Where each leg of a small helicopter's landing gear meets its skid, a brace has to stiffen the corner on the side where the two axes open to 103 degrees. The leg is a 30 mm tube and the skid a 32 mm tube with a 1.5 mm wall, both of 42CrMo4, and the finished gear is hardened as one piece to 45 HRC. A hard landing, at 1.8 m/s, puts 4.5 kN on one foot, as far as 140 mm along the skid from the leg's axis; 80 braces are needed a year.

Without a brace, 4.5 kN at 140 mm bends the skid with 630 N m right at the welded joint, about 600 MPa in the thin tube. A plate that reaches 117 mm from the leg's axis leaves a lever of only 23 mm beyond its tip, or about 100 MPa.

I cut it from 3 mm 42CrMo4, so that it hardens with the tubes it is welded to. It runs 105 mm along the skid and 54 mm up the leg. The inner corner is cut back 9 mm each way to clear the weld between the tubes. The two tips end blunt, 5 and 6 mm wide, so there is metal left to weld. Three holes of 25, 17 and 10 mm take out 19 g and leave webs of about 5 mm or more. Tumbling breaks the laser-cut edges before hardening.

The part in FreeCAD (millimetres):

```python
"""Gusset."""

import math
import FreeCAD as App
import Part
from FreeCAD import Vector

SKID_D = 32
SKID_Y = 490
BOW_D = 30
BOW_X = (-360, 335)
FOOT_X = (-450, 425)
BOW_Z = 398
KNEE_Y = 372
GUSSET_L = 105
GUSSET_H = 54
GUSSET_T = 3
BOW_LEAN = math.degrees(math.atan2(BOW_X[0] - FOOT_X[0], BOW_Z - SKID_D / 2))
BOW_H = math.hypot(BOW_X[0] - FOOT_X[0], BOW_Z - SKID_D / 2)
BOW_SPLAY = math.degrees(math.atan2(SKID_Y - KNEE_Y, BOW_H))
X = Vector(1, 0, 0)
Y = Vector(0, 1, 0)


def polar(r, angle, z=0):
    return Vector(r * math.cos(math.radians(angle)), r * math.sin(math.radians(angle)), z)


GUSSET_ANGLE = 90 + math.degrees(math.asin(math.sin(math.radians(BOW_LEAN)) * math.cos(math.radians(BOW_SPLAY))))


def make_gusset():
    """In the plane of leg and skid, from where their axes meet."""
    leg = polar(1, GUSSET_ANGLE)
    corner = Vector((BOW_D / 2 + SKID_D / 2 * leg.x) / leg.y, SKID_D / 2, 0)
    points = [corner + X * 9, corner + X * GUSSET_L, corner + X * GUSSET_L + Y * 5, corner + leg * GUSSET_H + X * 6, corner + leg * GUSSET_H, corner + leg * 9]
    gusset = Part.Face(Part.makePolygon(points + points[:1])).extrude(Vector(0, 0, GUSSET_T))
    for x, y, d in ((15, 21, 25), (43, 15, 17), (66, 11, 10)):
        gusset = gusset.cut(Part.makeCylinder(d / 2, GUSSET_T, corner + Vector(x, y, 0)))
    return gusset


result = make_gusset()
Part.show(result)
```
